The output gear of a micro servo turns the horn, tells the sensor its angle and ends the travel at ±95°, with up to 0.17 N·m on it. Heights are from its underside: a 7-tooth pinion (module 0.4, 22.5°, shift +0.1) drives it 6.0 mm from its axis, between −0.2 and 3.75 mm; the sensor's 1.2 mm shaft enters from below, with a flat 0.3 mm from its axis (away from the pinion at mid travel) between 1.7 and 3.5, where it ends; a cover carries it in a 4.96 mm bore from 3.9 to 5.9. Inside that cover, between radii 3.4 and 4.95 and heights 3.9 and 4.9, stand two shoulders whose near faces lie 113° to either side of the direction away from the pinion. On top it takes standard 20-tooth, 4.8 mm horns and a 2 × 5 mm tapping screw, and must end by 9.5; 500,000 a year.

Gear, bearing neck, stop and spline all share one torque path, so they are one moulding. Acetal slides well in a plastic bore and, unlike nylon, hardly swells with damp, which keeps the 0.06 mm of play round the 4.9 mm neck.

The 6.0 mm centres give 23 teeth. The face is 3.75 mm, nearly all the height below the cover's boss, because the mesh carries 37 N at stall. I estimate 55 MPa in the roots.

The stop is a lug 36° wide on top of the teeth. With shoulders at 113°, half its width leaves 95° of travel each way.

A pocket 2.55 mm deep between hub and rim keeps the solid disc from sinking as it cools. The shaft's bore grips by 0.02 mm. It begins as a round pilot and ramps on to the flat, so the shaft enters before it has to be in line.

The spline ends at 9.4. Its 1.6 mm screw pilot is 5 mm deep and leaves a 0.7 mm floor above the shaft's bore.

The model, in build123d:

```python
"""Output gear, with its underside at z = 0. Heights among the constants are from the servo's base, 20.1 mm below that."""

from math import acos, cos, degrees, pi, radians, sin, tan
from build123d import *

LEAD_IN = 0.3
STAGES = [(0.2, 9, 47), (0.25, 10, 38), (0.3, 8, 32), (0.4, 7, 23)]
TOOTH_FORMS = [(0.35, 0.92, 1.15, 0.25), (0.3, 0.98, 1.08, 0.25), (0.55, 0.82, 1.25, 0.2), (0.1, 1.02, 0.78, 0.2)]
PRESSURE_ANGLE, BACKLASH = 22.5, [0.05, 0.05, 0.04, 0.03]  # more where nylon swells, least at the output
GEAR_Z = [15.8, 16.8, 17.95, 20.1]  # undersides of the three compound gears and the output gear
WHEEL_FACE = [0.8, 0.9, 1.95, 3.75]
SHAFT_D = 1.2
KEY_GRIP = 0.02
INSIDE_R = 0.3
SPLINE_D, SPLINE_ROOT_D, SPLINE_TEETH, SPLINE_Z, SPLINE_TIP = 4.8, 4.4, 20, 26.4, 29.5  # the 20-tooth 4.8 mm micro servo spline
NECK_D, SPLINE_TIP_R = 4.9, 0.6
LUG_INNER_R = 3.5
LUG_R = 4.8
LUG_TOP = 24.85
LUG_ANGLE = 36
OUTPUT_HUB_R, OUTPUT_POCKET_R, OUTPUT_WEB = 1.4, 2.8, 1.2
KEY_Z, KEY_TOP, KEY_FLAT, END_ROOM = 21.8, 23.6, 0.3, 0.2  # the flat on the sensor shaft, and the room over its shoulder and tip
HORN_PILOT_D, HORN_PILOT_DEPTH = 1.6, 5.0
UP = (Align.CENTER, Align.CENTER, Align.MIN)


def level(z):
    return Plane.XY.offset(z)


def polar(r, angle):
    return (r * cos(radians(angle)), r * sin(radians(angle)))


def sector(z, inner, outer, start, end):
    with BuildSketch(level(z)) as shape:
        with BuildLine():
            CenterArc((0, 0), outer, start, end - start)
            CenterArc((0, 0), inner, start, end - start)
            for angle in (start, end):
                Line(polar(inner, angle), polar(outer, angle))
        make_face()
    return shape.sketch


def teeth(z, stage, pinion, phase):
    """Involute teeth of a stage's pinion or wheel, with round roots; the first tooth points along phase."""
    m, count = STAGES[stage][0], STAGES[stage][1 if pinion else 2]
    shift, addendum, mate_addendum, tip_room = TOOTH_FORMS[stage]
    if not pinion:
        shift, addendum, mate_addendum = -shift, mate_addendum, addendum
    alpha, pitch_r = radians(PRESSURE_ANGLE), m * count / 2
    base_r, tip_r, root_r = pitch_r * cos(alpha), pitch_r + m * (addendum + shift), pitch_r - m * (mate_addendum + tip_room - shift)
    thickness = m * (pi / 2 + 2 * shift * tan(alpha)) - BACKLASH[stage] / 2
    involute = lambda a: tan(a) - a
    half = lambda r: degrees(thickness / (2 * pitch_r) + involute(alpha) - involute(acos(min(base_r / r, 1))))
    foot_r = max(base_r, root_r + 0.45 * m)
    radii = [foot_r + (tip_r - foot_r) * (k / 4) ** 1.5 for k in range(5)]
    with BuildSketch(level(z)) as outline:
        with BuildLine():
            for k in range(count):
                a, step = phase + 360 * k / count, 360 / count
                Spline([polar(r, a - half(r)) for r in radii])
                ThreePointArc(polar(tip_r, a - half(tip_r)), polar(tip_r, a), polar(tip_r, a + half(tip_r)))
                Spline([polar(r, a + half(r)) for r in reversed(radii)])
                ThreePointArc(polar(foot_r, a + half(foot_r)), polar(root_r, a + step / 2), polar(foot_r, a + step - half(foot_r)))
        make_face()
    return outline.sketch


def gap_toward(stage, angle):
    """The phase of a stage's wheel that turns a tooth gap toward angle."""
    return angle + 180 / STAGES[stage][2]


def serration(z, crest_d, root_d, count):
    """Round crests and round flutes."""
    step, crest_r, root_r = 360 / count, crest_d / 2, root_d / 2
    with BuildSketch(level(z)) as outline:
        with BuildLine():
            for k in range(2 * count):
                a = k * step / 2
                ThreePointArc(polar((crest_r + root_r) / 2, a - step / 4), polar(root_r if k % 2 else crest_r, a), polar((crest_r + root_r) / 2, a + step / 4))
        make_face()
    return outline.sketch


def key_outline(z, d, flat, grip=0.0):
    """A shaft with one flat, or with grip the bore that is pressed on to it."""
    with BuildSketch(level(z)) as outline:
        Circle((d - grip) / 2)
        with Locations((flat - grip / 2, 0)):
            Rectangle(d, 2 * d, align=(Align.MIN, Align.CENTER), mode=Mode.SUBTRACT)
    return outline.sketch


z, face = GEAR_Z[3], WHEEL_FACE[3]
tip = SPLINE_TIP - z
with BuildPart() as shaft:
    extrude(serration(SPLINE_Z - z, SPLINE_D, SPLINE_ROOT_D, SPLINE_TEETH), amount=SPLINE_TIP - SPLINE_Z)
    with BuildSketch(Plane.XZ) as blank:
        Rectangle(NECK_D / 2, tip, align=Align.MIN)
        fillet(blank.vertices().group_by(Axis.Y)[-1].sort_by(Axis.X)[-1], SPLINE_TIP_R)
    revolve(axis=Axis.Z, mode=Mode.INTERSECT)
with BuildPart() as gear:
    extrude(teeth(0, 3, False, gap_toward(3, 180)), amount=face)
    with Locations(level(face)):
        Cylinder(NECK_D / 2, SPLINE_Z - z - face, align=UP)
    extrude(sector(face, LUG_INNER_R, LUG_R, -LUG_ANGLE / 2, LUG_ANGLE / 2), amount=LUG_TOP - z - face)  # stop lug
    add(shaft.part)
    with BuildSketch(Plane.XZ) as pocket:  # cored between hub and rim
        Polygon((OUTPUT_HUB_R, 0), (OUTPUT_POCKET_R, 0), (OUTPUT_POCKET_R - 0.1, face - OUTPUT_WEB), (OUTPUT_HUB_R + 0.1, face - OUTPUT_WEB), align=None)
        fillet(pocket.vertices().group_by(Axis.Y)[-1], 1.5 * INSIDE_R)
    revolve(axis=Axis.Z, mode=Mode.SUBTRACT)
    extrude(key_outline(0, SHAFT_D, KEY_FLAT, KEY_GRIP), amount=KEY_TOP + END_ROOM - z, mode=Mode.SUBTRACT)
    with BuildSketch(Plane.XZ):  # a round pilot with a lead-in, and a ramp on to the flat
        r, ramp_z = (SHAFT_D - KEY_GRIP) / 2, KEY_Z + END_ROOM - z
        Polygon((0, 0), (r + LEAD_IN / 3, 0), (r, LEAD_IN), (r, ramp_z), (0, ramp_z + r), align=None)
    revolve(axis=Axis.Z, mode=Mode.SUBTRACT)
    with Locations(level(tip)):
        CounterSinkHole(HORN_PILOT_D / 2, HORN_PILOT_D / 2 + 0.25, HORN_PILOT_DEPTH, 60)

result = gear.part
```
